Operators of a wafer dryer shut off its nitrogen with two ball valves at the cabinet's left, which need a mount that faces forward and leans back 10° with the front. Measured outward from the side skin and along the slope from the mount's middle, the valves' M20 necks stand at 67 mm and ±68.5 mm, their panel nuts seated 8 mm behind the front skin's outer face, and their handles reach 46 mm from the axis and turn 90° at about 1 N m. Two M5 screws enter the cabinet's upright sideways through the skin, at ±120 mm and 27.5 mm behind that face. The mount may stand out 212 mm at most, people pass it, and it must bear a 100 N push at its outer edge in a cleanroom at 20 °C; one goes on each of 150 machines a year.

The valves face forward but the screws go in sideways, so the mount is an angle: one 3 mm sheet of 304 stainless steel, laser-cut and folded once.

The face is 128 mm wide and 298 mm high. A handle turned outward ends 67 + 46 = 113 mm from the cabinet, so it stays within the plate's edge. The outer corners have a radius of 25 mm, because people walk past them.

The lip runs 32 mm back along the side skin. Its two 5.5 mm holes lie 19.5 mm behind the face, in line with the upright, and 12.5 mm of lip beyond them bears on the skin when the face is pushed rearward.

At the lip's two holes, 100 N × 126.5 mm over (298 − 11) × 3² / 6 = 430 mm³ gives 29 MPa, far below the yield of 304. The valve holes are 20.5 mm, 0.5 mm wider than the necks.

The model, in build123d:

```python
"""Valve plate. Its origin is on the plate's face, 8 mm behind the front skin's outer face, at the side skin and at half height;
x points toward the cabinet, y up the slope and z forward."""

import math
from build123d import *

WIDTH = 438
FRONT_T = 15
CLEAR = {3: 3.4, 4: 4.5, 5: 5.5, 6: 6.6, 8: 9}
TUBE = 25
FRONT_Y = FRONT_T + TUBE / 2
WING_W = 128
WING_H = 298
WING_T = 3
WING_R = 25
WING_Z = -8
WING_LIP = 32
WING_PITCH = 240
HAND_X = -286
HAND_PITCH = 137
HAND_HOLE = 20.5
X = Vector(1, 0, 0)
Z = Vector(0, 0, 1)
ON_BASE = (Align.CENTER, Align.CENTER, Align.MIN)
CUT = Mode.SUBTRACT


def boss(points, along, diameter, length, mode=Mode.ADD):
    with Locations(*[Plane(Vector(p), z_dir=along) for p in points]):
        Cylinder(diameter / 2, length, align=ON_BASE, mode=mode)


def drill(points, along, diameter, depth):
    boss(points, along, diameter, depth, CUT)


def outline(points):
    """A face through corners (x, y) or (x, y, radius)."""
    face = Face(Wire.make_polygon([p[:2] for p in points]))
    for x, y, *radius in points:
        if radius:
            face = face.fillet_2d(radius[0], [face.vertices().sort_by_distance((x, y, 0))[0]])
    return face


def folded(points, thickness, radius=None):
    """The section of sheet bent along a middle line; the inside radius is one thickness unless it is given."""
    points = [Vector(p) for p in points]
    ways = [(b - a).normalized() for a, b in zip(points, points[1:])]
    sides = []
    for side in (1, -1):
        row = []
        for point, a, b in zip(points, [ways[0], *ways], [*ways, ways[-1]]):
            corner = point + Z.cross(a + b) * (side * thickness / 2 / (1 + a.dot(b)))
            turn = a.cross(b).Z * side
            row.append((corner.X, corner.Y) if abs(turn) < 1e-6 else (corner.X, corner.Y, (radius or thickness) + thickness * (turn < 0)))
        sides += row[::side]
    return outline(sides)


def prism(face, start, end, plane=Plane.XY, mode=Mode.ADD):
    """A sketch on a plane, extruded between two distances from it."""
    extrude(plane.offset(start) * face, abs(end - start), dir=plane.z_dir * math.copysign(1, end - start), mode=mode)


half = WING_H / 2
with BuildPart() as p:
    prism(folded([(-WING_W, -WING_T / 2), (-WING_T / 2, -WING_T / 2), (-WING_T / 2, -WING_LIP)], WING_T), -half, half, Plane.XZ)
    fillet(p.edges().filter_by(Axis.Z).group_by(Axis.X)[0], WING_R)
    drill([(HAND_X + WIDTH / 2, s * HAND_PITCH / 2) for s in (-1, 1)], -Z, HAND_HOLE, WING_T)
    drill([(0, s * WING_PITCH / 2, -FRONT_Y - WING_Z) for s in (-1, 1)], -X, CLEAR[5], WING_T)

result = p.part
```
